Needed, 12,000 a year: the bracket that closes the back of a 130 mm square servo motor. Stations are in mm behind the frame's rear face; x runs right and y up, seen from the shaft end. The frame has a 118.97 mm bore and M5 threads at (58.5, −34) and every 90° on. A 47 x 14 mm bearing starts at 5, with a 2 mm high spring of 130 N behind it. The encoder's 64 mm flange lands at 36, with a 45.96 mm pilot, 3 long, and M3 screws at radius 28 (0, 120, 230°). The encoder cover has a 72 mm bore and 4.5 mm holes at radius 44, at 45° and every 90° on. The power connector, which stands 21.8 above its seat, is centred at 18, at most 95 above the axis, with M3 screws 27 apart. The winding fills 111.6 mm diameter to 13.5; its board, with a 59 mm bore, lies at 8.5 to 10.1 and carries a plug that reaches 19.6. The turning rotor ends at 2.5. The bearing brings 600 N. The bracket must shed heat, keep water out and offer a bare M4 earth point and an M4 lead-clip point.

One pressure die casting in A380 combines the bearing hub, connector tower, encoder seat and cooling fins; the volume carries a die with a slide for the tower's inside. The body wall is about 4 mm.

A 118.96 mm spigot, 5 mm long, centres the bracket in the frame and carries an O-ring. The bearing seat is 47.02 mm so that the outer ring can slide against its spring. The hub round it passes through the winding's board with about 1.3 mm to spare.

Four lugs, 11 mm thick, take the M5 screws. Parallel fins at 6 mm pitch fill all four sides, except where the tower stands, and stay inside the 130 mm square.

The tower is 35 mm square with its face 82.5 mm above the axis, and posts in its corners hold blind M3 threads. That is too high: the connector reaches 104.3 mm, 9.3 over its limit. The face (TOWER_TOP) must come down to 73.2 mm; the connector's solder cups, which reach 11.2 mm below it, then end 62 mm above the axis, still clear of the winding's 55.8 mm radius. At the back, one pad carries the encoder's 46 mm register and a 71.96 mm spigot for the cover. Inside, two bosses take earth terminal and lead clip; the earth seat is faced to bare metal.

CAD program (CadQuery, mm):

```python
"""Rear bracket. z runs forward along the shaft and y up; the frame's rear face, from which the brief counts its stations rearward, is at z = -81."""

import math
import cadquery as cq

STOCK = 0.6
DRAFT, CORE_DRAFT = 1, 2.5
LEAD, BLEND_R = 0.5, 0.8  # lead-in chamfers; inside corners of castings
PITCH = {2.5: 0.45, 3: 0.5, 4: 0.7, 5: 0.8}
CLEAR = {2.5: 2.9, 3: 3.4, 4: 4.5, 5: 5.5}
WIDTH = 130
RIB_W = 3
FRAME_REAR_Z = -81
BARREL_R = 64.5
RAIL_IN, RAIL_OUT, RAIL_ROOT_R = 27, 38.5, 1.5
TIE_X = 58.5
TIE_Y = -34
REAR_SEAT_D = 119
SPIGOT_L, SPIGOT_PLAY = 5, 0.04
GROOVE_W = 2
GROOVE_DEPTH = 1.15
GROOVE_FROM = 1.5
BRACKET_PLATE_Z, LUG_Z, BRACKET_Z, PAD_Z = -85.5, -92, -114, -117
BRACKET_R, APRON_END = 60.5, 22
FIN_R, FIN_PITCH, FIN_FIRST, FIN_COUNT, FIN_TIP, FIN_ROOT = 64, 6, -24, 11, 1.8, 3.2
TOWER_W, TOWER_Z, TOWER_TOP, TOWER_CORNER_R = 35, -99, 82.5, 1.5
TOWER_ROOM, TOWER_POST_R, TOWER_FOOT, TOWER_HEEL = 29.5, 3.5, 53, 55
BRACKET_PARTING_Z = TOWER_Z + TOWER_W / 2 - TOWER_CORNER_R  # the die parts in the plate
REAR_ROOM_R, REAR_FLOOR_Z, REAR_RIB_Z, PAD_FLOOR_Z = 56.5, -110.5, -105, -113.5
REAR_HUB_R, REAR_HUB_Z, REAR_THROAT_D, REAR_THROAT_Z = 28, -85.5, 38, -106
PAD_R, EAR_R, COVER_SCREW_R = 41, 5, 44
EARTH_X, EARTH_Y, EARTH_Z, BOSS_R = 4.5, 37, -102.5, 4.9  # the earth seat is faced and stays bare
CLAMP_R = 38
CLAMP_ANGLE = 120
COVER_SEAT_D = 72
BEARING_GRIP = 0.01
REAR_BEARING = (20, 47, 14, 28.6)
REAR_BEARING_Z = -86
WAVE_H = 2
WAVE_Z = REAR_BEARING_Z - REAR_BEARING[2] - WAVE_H
BASE_PILOT_D = 46
BASE_PILOT_L = 3
BASE_SCREW_R = 28
BASE_ANGLES = (0, 120, 230)
POWER_HOLES = 27


def polar(r, angle):
    return r * math.cos(math.radians(angle)), r * math.sin(math.radians(angle))


def turned(point, angle):
    c, s = polar(1, angle)
    return point[0] * c - point[1] * s, point[0] * s + point[1] * c


def circle_of(r, count, start=0):
    return [polar(r, start + 360 * k / count) for k in range(count)]


def square_of(pitch, x=0, y=0):
    return [(x + i * pitch / 2, y + j * pitch / 2) for i, j in ((1, 1), (-1, 1), (-1, -1), (1, -1))]


def lean(depth, angle=CORE_DRAFT):
    """How far a drafted wall leans over that depth."""
    return abs(depth) * math.tan(math.radians(angle))


TIE_HOLES = [turned((TIE_X, TIE_Y), 90 * k) for k in range(4)]
COVER_HOLES = circle_of(COVER_SCREW_R, 4, 45)
BASE_HOLES = [polar(BASE_SCREW_R, a) for a in BASE_ANGLES]
EARTH_HOLE, CLAMP_HOLE = (EARTH_X, EARTH_Y), polar(CLAMP_R, CLAMP_ANGLE)
TOWER_HOLES = square_of(POWER_HOLES, 0, TOWER_Z)
COVER_TAP = (4, 7.5, 9.5)
EARTH_TAP = (4, 8.5, 10.5)
BASE_TAP = (3, 7, 9)
TOWER_TAP = (3, 9, 11)


def spigot(d, root_z, way):
    """A spigot's contour (r, z) from its tip to its root, without the O-ring groove."""
    r, tip = (d - SPIGOT_PLAY) / 2, root_z + way * SPIGOT_L
    return [(r - LEAD, tip), (r, tip - way * LEAD), (r, root_z)]


BRACKET_SPIGOT = [(REAR_ROOM_R - 1, FRAME_REAR_Z + SPIGOT_L), *spigot(REAR_SEAT_D, FRAME_REAR_Z, 1), (77, FRAME_REAR_Z)]
REAR_SEAT_R = REAR_BEARING[1] / 2 + BEARING_GRIP
BRACKET_SEAT = [(REAR_SEAT_R + LEAD, REAR_HUB_Z), (REAR_SEAT_R, REAR_HUB_Z - LEAD), (REAR_SEAT_R, WAVE_Z), (REAR_THROAT_D / 2, WAVE_Z), (REAR_THROAT_D / 2, REAR_THROAT_Z - 0.5)]
PAD_ROOM_R = COVER_SEAT_D / 2 - 3.3
BRACKET_PAD = [(PAD_ROOM_R - 1, PAD_Z - SPIGOT_L), *spigot(COVER_SEAT_D, PAD_Z, -1), (COVER_SCREW_R + EAR_R + 1, PAD_Z)]
BRACKET_REGISTER = [(PAD_ROOM_R, PAD_Z - SPIGOT_L), (PAD_ROOM_R, PAD_Z), (BASE_PILOT_D / 2 + LEAD, PAD_Z), (BASE_PILOT_D / 2, PAD_Z + LEAD),
                    (BASE_PILOT_D / 2, PAD_Z + BASE_PILOT_L + 1), (BASE_PILOT_D / 2 - 1, PAD_Z + BASE_PILOT_L + 2)]


def section(points):
    """A half section through the axis from corners (r, z) or (r, z, radius)."""
    sketch = cq.Sketch().polygon([p[:2] for p in (*points, points[0])])
    for r, z, radius in (p for p in points if len(p) == 3):
        sketch = sketch.reset().vertices(cq.selectors.NearestToPointSelector((r, z, 0))).fillet(radius)
    return cq.Workplane("XZ").placeSketch(sketch.reset())


def outside_cut(contour, way):
    """What the lathe takes off outside a contour that is approached from the side way."""
    z = contour[0][1] + 2 * way
    return section([(contour[0][0], z), *contour, (contour[-1][0], z)])


def inside_cut(contour, way):
    """What the lathe takes out of a bore that is approached from the side way."""
    z = contour[0][1] + 2 * way
    return section([(0, z), (contour[0][0], z), *contour, (0, contour[-1][1])])


def o_ring_groove(d, root_z, way):
    near, far, r = root_z + way * GROOVE_FROM, root_z + way * (GROOVE_FROM + GROOVE_W), d / 2 - GROOVE_DEPTH
    return section([(r, near), (d / 2 + 1, near), (d / 2 + 1, far), (r, far)])


def tapped(size, thread, depth):
    """A tapped hole below z = 0: the thread at its major diameter, then the tap drill."""
    r = (size - PITCH[size]) / 2
    return section([(0, 0), (size / 2, 0), (size / 2, -thread), (r, -thread), (r, -depth), (0, -depth - 0.6 * r)]).revolve()


def level(z):
    """A plane across the axis."""
    return cq.Workplane("XY", origin=(0, 0, z))


def around(point, angles):
    """Places about the axis, each turned by its angle."""
    return [cq.Location((*turned(point, a), 0), (0, 0, 1), a) for a in angles]


def from_front(points, z):
    return [cq.Location((x, y, z)) for x, y in points]


def from_rear(points, z):
    return [cq.Location((x, y, z), (1, 0, 0), 180) for x, y in points]


def from_top(points, y):
    return [cq.Location((x, y, z), (1, 0, 0), -90) for x, z in points]


def rails_outline():
    """The barrel with its eight rails and the apron, the flat web beside the lugs of the rear bracket."""
    quarters, rail_y = (0, 90, 180, 270), (RAIL_IN + RAIL_OUT) / 2
    apron_w = APRON_END + RAIL_IN + 1
    reach = WIDTH / 2 - 0.1
    roots = cq.selectors.BoxSelector((-reach, -reach, -1), (reach, reach, 1))
    return (
        cq.Sketch()
        .circle(BARREL_R - 0.1)
        .push(around((WIDTH / 2 - 10, rail_y), quarters) + around((WIDTH / 2 - 10, -rail_y), quarters))
        .rect(20, RAIL_OUT - RAIL_IN)
        .reset()
        .push(around((WIDTH / 2 - 5, APRON_END - apron_w / 2), (0, 180, 270)))
        .rect(10, apron_w)
        .reset()
        .clean()
        .vertices(roots)
        .fillet(RAIL_ROOT_R)
        .reset()
        .vertices(-roots)
        .fillet(0.6)
        .reset()
    )


def fin_section(y, tip_r, thin, z):
    """One fin on the +x side, wider at its root, with its tip on a circle."""
    tip = math.sqrt(tip_r**2 - y**2)
    root = tip - 9
    return cq.Wire.makePolygon(
        [cq.Vector(root, y - FIN_ROOT / 2 + thin, z), cq.Vector(tip, y - FIN_TIP / 2 + thin, z),
         cq.Vector(tip, y + FIN_TIP / 2 - thin, z), cq.Vector(root, y + FIN_ROOT / 2 - thin, z)],
        close=True,
    )


def bracket_plate():
    """The plate and its four screw lugs, with draft both ways from the parting."""
    outline, draft = rails_outline(), 1.5 * DRAFT
    lugs = (
        cq.Sketch()
        .push(around((WIDTH / 2 - 11, -(RAIL_IN + RAIL_OUT) / 2), (0, 90, 180, 270)))
        .rect(22, RAIL_OUT - RAIL_IN)
        .reset()
        .vertices()
        .fillet(0.6)
        .reset()
    )
    rear = (
        cq.Workplane("XY")
        .placeSketch(outline)
        .extrude(BRACKET_PARTING_Z - BRACKET_PLATE_Z, taper=draft)
        .union(cq.Workplane("XY").placeSketch(lugs).extrude(BRACKET_PARTING_Z - LUG_Z, taper=draft))
        .mirror("XY")
    )
    front = cq.Workplane("XY").placeSketch(outline).extrude(FRAME_REAR_Z + STOCK - BRACKET_PARTING_Z, taper=draft)
    return rear.union(front).translate((0, 0, BRACKET_PARTING_Z))


def tower_plan():
    """The tower from above, in x and z: it narrows toward the rear, for draft."""
    half, front, rear = TOWER_W / 2 + 0.3, TOWER_Z + TOWER_W / 2, TOWER_Z - TOWER_W / 2
    narrow = half - lean(TOWER_W, DRAFT)
    return (
        cq.Sketch()
        .polygon([(-narrow, rear), (narrow, rear), (half, front), (-half, front), (-narrow, rear)])
        .vertices()
        .fillet(TOWER_CORNER_R)
        .reset()
    )


def tower_block():
    """The connector tower. Its heel stands out behind the body, and slopes for draft."""
    heel = cq.Plane(origin=(0, TOWER_HEEL, TOWER_Z - TOWER_W / 2), xDir=(1, 0, 0), normal=(0, *polar(1, CORE_DRAFT)))
    return (
        cq.Workplane("XZ", origin=(0, TOWER_TOP + STOCK, 0))
        .placeSketch(tower_plan())
        .extrude(TOWER_TOP + 2 * STOCK - TOWER_HEEL + lean(TOWER_W))
        .cut(cq.Workplane(heel).rect(3 * TOWER_W, 4 * TOWER_W).extrude(-10))
    )


def tower_core():
    """The room inside the tower, which a slide forms."""
    room = (
        cq.Sketch()
        .push([(0, TOWER_Z)])
        .rect(TOWER_ROOM, TOWER_ROOM)
        .reset()
        .push(TOWER_HOLES)
        .circle(TOWER_POST_R, mode="s")
        .reset()
        .clean()
        .vertices()
        .fillet(1.5)
        .reset()
    )
    return (
        cq.Workplane("XY")
        .placeSketch(room)
        .extrude(TOWER_TOP + STOCK - TOWER_FOOT, taper=2 * DRAFT)
        .rotate((0, 0, 0), (1, 0, 0), 90)
        .translate((0, TOWER_TOP + STOCK, 0))
    )


def eared_plate(z, thickness):
    """The joint between bracket and cover: a disc with four ears that narrows rearward from z."""
    reach = 0.8 * PAD_R  # takes in the corners beside the ears only
    outline = (
        cq.Sketch()
        .circle(PAD_R)
        .push(COVER_HOLES)
        .circle(EAR_R)
        .reset()
        .clean()
        .vertices(cq.selectors.BoxSelector((-reach, -reach, -1), (reach, reach, 1)))
        .fillet(2)
        .reset()
    )
    return (
        cq.Workplane("XY")
        .placeSketch(outline)
        .extrude(thickness, taper=2 * DRAFT)
        .rotate((0, 0, 0), (1, 0, 0), 180)
        .translate((0, 0, z))
    )


def bracket_room():
    """The room inside the bracket, before ribs and bosses."""
    tip_z = FRAME_REAR_Z + SPIGOT_L + STOCK
    return section([(0, tip_z), (REAR_ROOM_R + 0.3, tip_z), (REAR_ROOM_R + 0.3 - lean(tip_z - REAR_FLOOR_Z, 1.8), REAR_FLOOR_Z, 1.5),
                    (PAD_R - 2, REAR_FLOOR_Z, 1), (PAD_R - 3.5, PAD_FLOOR_Z, 1), (REAR_HUB_R + lean(REAR_HUB_Z - PAD_FLOOR_Z), PAD_FLOOR_Z, 1.5), (REAR_HUB_R, REAR_HUB_Z), (0, REAR_HUB_Z)])


def bracket_casting():
    face_z, pad_z = FRAME_REAR_Z + STOCK, PAD_Z - STOCK
    # Body, with its cooling fins in a pinwheel
    depth = BRACKET_Z - BRACKET_PLATE_Z
    casting = section([(0, BRACKET_PLATE_Z), (BRACKET_R, BRACKET_PLATE_Z), (BRACKET_R - lean(depth, DRAFT), BRACKET_Z, 1.5), (0, BRACKET_Z)]).revolve()
    fins = []
    for y in (FIN_FIRST + k * FIN_PITCH for k in range(FIN_COUNT)):
        fin = cq.Solid.makeLoft([fin_section(y, FIN_R, -0.3, BRACKET_PLATE_Z), fin_section(y, FIN_R - 1, 0.2, BRACKET_Z + 0.5)])
        fins += [fin.moved(cq.Location((0, 0, 0), (0, 0, 1), 90 * k)) for k in range(4) if k != 1 or abs(y) > TOWER_W / 2 + 2]
    casting = casting.union(cq.Workplane("XY").newObject(fins))
    root_r = BRACKET_R - lean(depth / 2, DRAFT)
    casting = (
        casting.edges()
        .filter(lambda e: e.geomType() != "CIRCLE" and e.Length() > -depth / 2)
        .filter(lambda e: abs(math.hypot(e.Center().x, e.Center().y) - root_r) < 0.15)
        .fillet(BLEND_R)
    )
    # Plate with its screw lugs, spigot and connector tower
    casting = (
        casting.union(bracket_plate())
        .union(level(FRAME_REAR_Z).circle(REAR_SEAT_D / 2 + STOCK).extrude(SPIGOT_L + STOCK, taper=2 * DRAFT))
        .union(tower_block())
    )
    # Pad and spigot for the encoder cover
    outer, inner, tip_z = COVER_SEAT_D / 2 + STOCK, PAD_ROOM_R - STOCK, pad_z - SPIGOT_L
    casting = (
        casting.union(eared_plate(BRACKET_Z, BRACKET_Z - pad_z))
        .union(section([(inner, pad_z), (outer, pad_z), (outer - 0.2, tip_z), (inner + 0.35, tip_z)]).revolve())
    )
    # Inside: bearing hub, ribs, screw bosses, and the bosses for earth and lead clip
    floor_z = PAD_FLOOR_Z - 0.2
    ribs = (
        level(floor_z)
        .polarArray((REAR_HUB_R + REAR_ROOM_R) / 2, 0, 360, 6)
        .rect(REAR_ROOM_R - REAR_HUB_R + 2, RIB_W + 0.5)
        .extrude(REAR_RIB_Z - floor_z, taper=4)
    )
    casting = casting.cut(bracket_room().revolve()).union(ribs)
    for places, r, top in ((COVER_HOLES, 4.6, REAR_RIB_Z + 1), (BASE_HOLES, 3.6, REAR_RIB_Z + 1),
                           ([EARTH_HOLE], BOSS_R, EARTH_Z + STOCK), ([CLAMP_HOLE], BOSS_R, EARTH_Z)):
        casting = casting.union(level(floor_z).pushPoints(places).circle(r).extrude(top - floor_z, taper=4))
    seat, throat, register = REAR_SEAT_R - STOCK, REAR_THROAT_D / 2 - STOCK, BASE_PILOT_D / 2 - STOCK
    bore = section([(0, REAR_HUB_Z), (seat + 0.3, REAR_HUB_Z), (seat - 0.3, WAVE_Z + STOCK, 1), (throat, WAVE_Z + STOCK), (throat + 0.3, REAR_THROAT_Z),
                    (register - 0.3, REAR_THROAT_Z, 1.5), (register + 0.3, pad_z), (0, pad_z)]).revolve()
    casting = casting.cut(bore).cut(tower_core())
    # The screw holes are cored, and drilled afterwards
    return casting.cut(level(LUG_Z).pushPoints(TIE_HOLES).circle(CLEAR[5] / 2 - 0.15).extrude(face_z - LUG_Z, taper=CORE_DRAFT))


bracket = bracket_casting()
for cut in (outside_cut(BRACKET_SPIGOT, 1), inside_cut(BRACKET_SEAT, 1), o_ring_groove(REAR_SEAT_D, FRAME_REAR_Z, 1),
            outside_cut(BRACKET_PAD, -1), inside_cut(BRACKET_REGISTER, -1), o_ring_groove(COVER_SEAT_D, PAD_Z, -1)):
    bracket = bracket.cut(cut.revolve())
bracket = (
    bracket.cut(cq.Workplane("XY").box(TOWER_W + 4, 2, TOWER_W + 4).translate((0, TOWER_TOP + 1, TOWER_Z)))
    .cut(level(0).pushPoints(TIE_HOLES).circle(CLEAR[5] / 2).extrude(-150))
    .cut(level(EARTH_Z).pushPoints([EARTH_HOLE]).circle(BOSS_R).extrude(2 * STOCK))  # spot face, bare of paint
)
for tap, places in ((COVER_TAP, from_rear(COVER_HOLES, PAD_Z)), (BASE_TAP, from_rear(BASE_HOLES, PAD_Z)),
                    (TOWER_TAP, from_top(TOWER_HOLES, TOWER_TOP)), (EARTH_TAP, from_front([EARTH_HOLE, CLAMP_HOLE], EARTH_Z))):
    hole = tapped(*tap).val()
    bracket = bracket.cut(cq.Workplane("XY").newObject([hole.moved(place) for place in places]))

result = bracket
```
